Closes the worm drive that bends a prosthetic wrist, guides the worm's lower end and carries its motor. Heights are from the mouth of the gear case, up into it.
- Case: M12 x 1 thread, 8 mm deep. A shim ring 12 x 16 mm, 0.1 to 0.3 thick, lies at the mouth.
- Worm: 5 mm journal, ending at +1.2. Above it a thrust ball bearing, 10 mm across, has its lower face at +7.3; leave 0.02 mm of end play.
- Motor: 16 mm across, M9 x 0.75 nose 3 mm long, face at -2.2. It is screwed in with 1.2 N m.
- A second 16 mm motor stands parallel, 17 mm from the axis.
- Thrust up to 889 N downward, along the worm.
- It is tightened from below before the motor goes in.
- One per hand, 100 a year.

Three jobs share one axis here, so I turn them in one piece. Phosphor bronze lets the steel journal run directly in the nut, over 3.2 mm of bore.

End play must not depend on how far the thread is turned. A 16 mm flange therefore seats hard on the shim, and the shim sets the 0.02 mm. The flange also gives the motor its face and clears the second motor by 1 mm.

Tightened to 3 N m, the flange clamps with roughly 1.7 kN at a friction of 0.12, above the 889 N thrust, so it stays seated. The weakest ring is at the 1.6 mm wide relief groove above the flange: 10.6 mm outside against the 9 mm motor thread, 0.8 mm of wall. 1.7 kN / 24.6 mm2 is about 70 MPa.

A slot 1.5 mm wide and 1.2 deep across the end takes a straight driver, and the motor then covers it.

The model, in CadQuery:

```python
"""Wrist thrust nut, drawn about the worm's axis as z. z = 0 is level with the wheel's axis, 18.3 mm above the mouth of the gear case."""

import math
import cadquery as cq

END_PLAY = 0.02
SHIM_T = 0.2


class Drive:
    """A worm drive. The wheel turns about x, on a square shaft; the worm stands along z at y = -centres, with its motor below it."""

    collar = (-7, -6)  # from and to, along the worm: it takes the thrust toward the nut
    thrust = 4  # height of the ball bearing at the collar
    journal_d = 5
    nut = (12, 1)  # thread diameter and pitch
    nose_d = 9.5
    nut_z = (-11.8, -18.3, -14.2)  # start of the thread, mouth of the case, end of the bearing
    nut_relief = 1.6  # width of the groove between its thread and its flange
    nut_slot = 1.5  # width of the slot for the driver
    motor = (16, 57, -20.5)  # diameter, length, height of its face
    motor_nose = (9, 0.75, 3)  # thread diameter, pitch, length

    @property
    def nut_top(self):
        return self.collar[0] - self.thrust - END_PLAY

    @property
    def nut_seat(self):
        return self.nut_z[1] - SHIM_T

    @property
    def relief_r(self):
        return self.nut[0] / 2 - 0.7 * self.nut[1]

    @property
    def slot_depth(self):
        return 0.8 * self.nut_slot


WRIST = Drive()


def nut_profile(d):
    """The thrust nut: the worm's lower bearing, and the seat of its motor. Its flange, as wide as the motor, seats on the case."""
    (start, _, bearing), (flange, _, face), run_out = d.nut_z, d.motor, d.nut_seat + d.nut_relief
    major, relief, core = d.nut[0] / 2, d.relief_r, (d.motor_nose[0] - d.motor_nose[1]) / 2
    nose, journal, chamfer = d.nose_d / 2, d.journal_d / 2, 0.2
    return [(core, face), (flange / 2, face), (flange / 2, d.nut_seat), (relief, d.nut_seat), (relief, run_out), (major, run_out),
            (major, start - d.nut[1] * 0.7), (relief, start), (nose, start),
            (nose, d.nut_top - chamfer), (nose - chamfer, d.nut_top),
            (journal + chamfer, d.nut_top), (journal, d.nut_top - chamfer),
            (journal, bearing), (core, bearing - (core - journal) * math.tan(math.radians(20)))]


d = WRIST

face, slot = d.motor[2], d.nut_slot
nut = cq.Workplane("XZ").polyline(nut_profile(d)).close().revolve(360, (0, 0, 0), (0, 1, 0))

motor_thread = (
    cq.Workplane("XY", origin=(0, 0, face))
    .circle(d.motor_nose[0] / 2)
    .extrude(d.motor_nose[2] + 2 * d.motor_nose[1])
)
driver_slot = (
    cq.Workplane("XY", origin=(0, 0, face))
    .box(slot, 2 * d.nut[0], d.slot_depth, centered=(True, True, False))
)

result = nut.cut(motor_thread).cut(driver_slot)
```
